The stator core of a ten-pole servo motor is a 70 mm stack of 140 identical sheets; you design the sheet. We need 2.8 million a year.

Centre everything on the shaft's axis. Outside, the stack is shrunk into a 118 H7 aluminium seat at 160 °C and must grip by 0.1 to 0.25 mm. Inside turns a rotor 78.6 mm across, which needs 0.5 mm all round. Twelve coils, each with 30 turns of 1.12 mm wire, are wound in place by a needle that needs a 3 mm lane. At each end a moulded cap is pressed on every tooth by two 2.08 mm pegs, 43.5 and 50.5 mm from the axis.

Two 4 mm safety pins come in from the top, parallel, 15.3 mm either side of centre, with tips 54.5 mm above the axis. Peak torque is 28.7 N m, and the field alternates at up to 250 Hz.

At 250 Hz the core needs thin, insulated sheet, so I take 0.5 mm M400-50A with a phosphate coat. 2.8 million pieces a year justify a progressive die that cuts holes, slots and bore, then blanks the ring.

The ring is 118.2 mm outside, +0.05/-0.06, with a 79.6 mm bore. Twelve teeth are 11 mm wide. The yoke is 5.3 mm at its thinnest, about half a tooth, because a tooth's flux splits both ways there. Half a slot has about 74 mm², and 30 wires fill 30 mm² of it; the rest is for insulation and the needle. The slot's mouth is 3 mm.

Two 2 mm holes in each tooth grip the caps' pegs. The teeth are turned 15° off the vertical, so both pin notches, 4.1 mm wide, fall behind a tooth, where the yoke is deepest.

The part in build123d (millimetres):

```python
"""Stator lamination."""

import math
from build123d import *

SHEET = 0.5
TEETH, STATOR_D, STATOR_BORE = 12, 118.2, 79.6  # the housing is shrunk on at 160 C, and still grips when the motor is hot
STATOR_PIN_LENGTH = 10
STATOR_PIN_PLACES, STATOR_NOTCH, STATOR_NOTCH_FLOOR = (-15.3, 15.3), 4.1, 54.3  # each lies behind a tooth, where the yoke is deepest
TOOTH_WIDTH, TOOTH_TIP, TOOTH_ROOT, SLOT_MOUTH = 11, 41.4, 52, 3
PEG_RADII = (43.5, 50.5)
PEG_HOLE_D = 2
TOOTH_ANGLES = [360 / TEETH * (k + 0.5) for k in range(TEETH)]


def polar(radius, angle):
    return radius * math.cos(math.radians(angle)), radius * math.sin(math.radians(angle))


def annulus(bore, outside, z=0):
    with BuildSketch(Plane.XY.offset(z)) as sketch:
        Circle(outside / 2)
        Circle(bore / 2, mode=Mode.SUBTRACT)
    return sketch.sketch


def discs(points, d, z=0):
    with BuildSketch(Plane.XY.offset(z)) as sketch:
        with Locations(*points):
            Circle(d / 2)
    return sketch.sketch


def slot_half(inset=0):
    """Half a slot beside the tooth that lies along x, from the slot's mouth round to its middle at the yoke."""
    slope, wide = math.tan(math.pi / TEETH), 1 / math.cos(math.pi / TEETH)
    tip, root, flank = TOOTH_TIP + inset, TOOTH_ROOT - inset, TOOTH_WIDTH / 2 + inset
    return [(tip, tip * slope - SLOT_MOUTH / 2 * wide), (tip, flank), (root, flank), (root, root * slope)]


def slot_outline(inset=0):
    """A whole slot's wall, with the slot's middle along x."""
    half = [polar(math.hypot(x, y), math.degrees(math.atan2(y, x)) - 180 / TEETH) for x, y in slot_half(inset)]
    return half + [(x, -y) for x, y in half[-2::-1]]


wall, open_to = slot_outline(), STATOR_BORE / 2 - 2
with BuildSketch() as slot:
    Polygon((open_to, -SLOT_MOUTH / 2), *wall, (open_to, SLOT_MOUTH / 2), align=None)
    fillet([slot.vertices().sort_by_distance((*wall[i], 0))[0] for i in (1, 2, 4, 5)], 0.3)
with BuildPart() as lamination:
    with BuildSketch():
        add(annulus(STATOR_BORE, STATOR_D))
        with PolarLocations(0, TEETH):
            add(slot.sketch, mode=Mode.SUBTRACT)
        add(discs([polar(r, a) for r in PEG_RADII for a in TOOTH_ANGLES], PEG_HOLE_D), mode=Mode.SUBTRACT)
        with Locations(*[(across, STATOR_NOTCH_FLOOR) for across in STATOR_PIN_PLACES]):
            RectangleRounded(STATOR_NOTCH, STATOR_PIN_LENGTH, 0.3, align=(Align.CENTER, Align.MIN), mode=Mode.SUBTRACT)
    extrude(amount=SHEET)

result = lamination.part
```
